Each wheel axle of a small off-road vehicle runs in a housing that also tensions its drive chain by sliding. Distances run outward along the axle from the housing's inner end, in mm.

- Tapered bearings: cup 100 x 18 with its back at 36.75, cup 110 x 19 with its back at 97.25, backs facing each other.
- A shaft seal 115 x 10 at each end. The outer one ends at 134.
- The hull's mounting face is at 64. Its opening guides a 136 diameter, 15 deep. Six M12 bolts stand on a 200 circle at 50, 90 and 130 degrees to each side of the sliding direction.
- Sliding travel is 16. A jack screw pushes the rim at 71.5.
- The wheel's plane is at 265, with 3.9 kN down and 2.7 kN sideways at 375 radius. The chain, up to 75 inboard of the datum, pulls 16.3 kN at peak.
- It must be greasable from outside, in mud and water. 200 a year.

Turned from bar, this shape would start as a 42 kg billet 236 mm across and end near 8 kg. At 200 a year a sand casting with a core pays. Ductile iron tolerates shock from the wheel, and the casting is turned all over.

The body is 132 mm across and 135 long. That leaves 8.5 mm of wall round the seals and 11 mm round the larger cup. Bores of 90 and 100 mm between the cups form 5 mm shoulders, which take the thrust. The cup seats are 0.03 mm under size for a press fit. The seal seats are 115 H8, 0 to 0.054 mm over size, and are drawn 0.03 mm over: a shaft seal is made oversize and brings its own press fit. Seats 0.03 mm under size, like the cups', would be 0.06 mm tighter and could distort the seals as they are pressed in.

A 15 mm flange, 236 mm across, sits against the hull. The jack screw meets the middle of its edge. Its six slots are 13.5 mm wide and give 16 mm of travel, and a 135.6 mm spigot slides in the hull's opening. Flange bending under peak chain pull is to be proved on the first castings.

The M6 grease hole lies at 89, outside the hull and between the cups.

CAD program (CadQuery, mm):

```python
"""Bearing housing. A seal and a cup at each end, and a grease nipple between the cups."""

from math import cos, radians, sin
import cadquery as cq

HEAVY = 15
CLEAR = {3: 3.4, 4: 4.5, 5: 5.5, 6: 6.6, 8: 9, 10: 11, 12: 13.5, 16: 17.5}
LEAD = 0.5  # chamfer on every turned edge
HULL_Y = 390
TAKE_UP = (-2, 14)
SLIDE = TAKE_UP[1] - TAKE_UP[0]
SPIGOT_D = 136
HUB_CIRCLE = 200
HUB_BOLT_ANGLES = (50, 90, 130)
INNER = dict(number=30211, bore=55, d=100, width=22.75, cup=18, cone=21)
OUTER = dict(number=30212, bore=60, d=110, width=23.75, cup=19, cone=22)
CONE_Y = (355, 462)  # the outer faces of the two cones; like HULL_Y and HOUSING_Y, the housing's inner end, they count from the vehicle's middle
SEAL_OUT = 115
SEAL_DEPTH = 11
HOUSING_Y, HOUSING_LENGTH, HOUSING_D, HOUSING_FLANGE_D, NIPPLE_Z = 341, 135, 132, 236, 89
CUP_SHOULDER, HOUSING_STEP_Z = 10, 60
FLANGE_Z = HULL_Y + HEAVY - HOUSING_Y
CUP_Z = (CONE_Y[0] + INNER["width"] - HOUSING_Y, CONE_Y[1] - OUTER["width"] - HOUSING_Y)
CUP_SEATS, HOUSING_WAISTS = zip(*[(b["d"] - 0.03, b["d"] - CUP_SHOULDER) for b in (INNER, OUTER)])  # N7
SEAL_SEAT, SPIGOT_FIT = SEAL_OUT + 0.03, SPIGOT_D - 0.4  # the seal seat is H8, for the seal is made oversize
HOUSING_OUT = [(HOUSING_D, 0), (HOUSING_D, FLANGE_Z - HEAVY), (SPIGOT_FIT, FLANGE_Z - HEAVY), (SPIGOT_FIT, FLANGE_Z), (HOUSING_FLANGE_D, FLANGE_Z),
               (HOUSING_FLANGE_D, FLANGE_Z + HEAVY), (HOUSING_D, FLANGE_Z + HEAVY), (HOUSING_D, HOUSING_LENGTH)]
HOUSING_BORE = [(SEAL_SEAT, 0), (SEAL_SEAT, SEAL_DEPTH), (CUP_SEATS[0], SEAL_DEPTH), (CUP_SEATS[0], CUP_Z[0]), (HOUSING_WAISTS[0], CUP_Z[0]),
                (HOUSING_WAISTS[0], HOUSING_STEP_Z), (HOUSING_WAISTS[1], HOUSING_STEP_Z), (HOUSING_WAISTS[1], CUP_Z[1]), (CUP_SEATS[1], CUP_Z[1]),
                (CUP_SEATS[1], HOUSING_LENGTH - SEAL_DEPTH), (SEAL_SEAT, HOUSING_LENGTH - SEAL_DEPTH), (SEAL_SEAT, HOUSING_LENGTH)]


def polar(radius, angle):
    return radius * cos(radians(angle)), radius * sin(radians(angle))


def mirrored_bolts(diameter, angles):
    """Places on a bolt circle, at these angles to each side of X."""
    return [polar(diameter / 2, side * angle) for side in (1, -1) for angle in angles]


def half_section(outside, bore):
    """The half section of a turned piece as (radius, z), with a lead-in chamfer on each square outer corner."""
    loop = [cq.Vector(d / 2, z) for d, z in outside + bore[::-1]]
    points = []
    for i, corner in enumerate(loop):
        before, after = (corner - loop[i - 1]).normalized(), (loop[(i + 1) % len(loop)] - corner).normalized()
        square = before.cross(after).z > 0.99
        points += [corner - before * LEAD, corner + after * LEAD] if square else [corner]
    return [(p.x, p.y) for p in points]


HUB_BOLT_AT = mirrored_bolts(HUB_CIRCLE, HUB_BOLT_ANGLES)

housing = cq.Workplane("XZ").polyline(half_section(HOUSING_OUT, HOUSING_BORE)).close().revolve(360, (0, 0, 0), (0, 1, 0))

bolt_slots = (
    cq.Workplane("XY", origin=(0, 0, FLANGE_Z))
    .pushPoints(HUB_BOLT_AT)
    .slot2D(SLIDE + CLEAR[12], CLEAR[12])
    .extrude(HEAVY)
)
nipple_hole = cq.Workplane("YZ", origin=(0, 0, NIPPLE_Z)).circle(6 / 2).extrude(HOUSING_D)

result = housing.cut(bolt_slots).cut(nipple_hole)
```
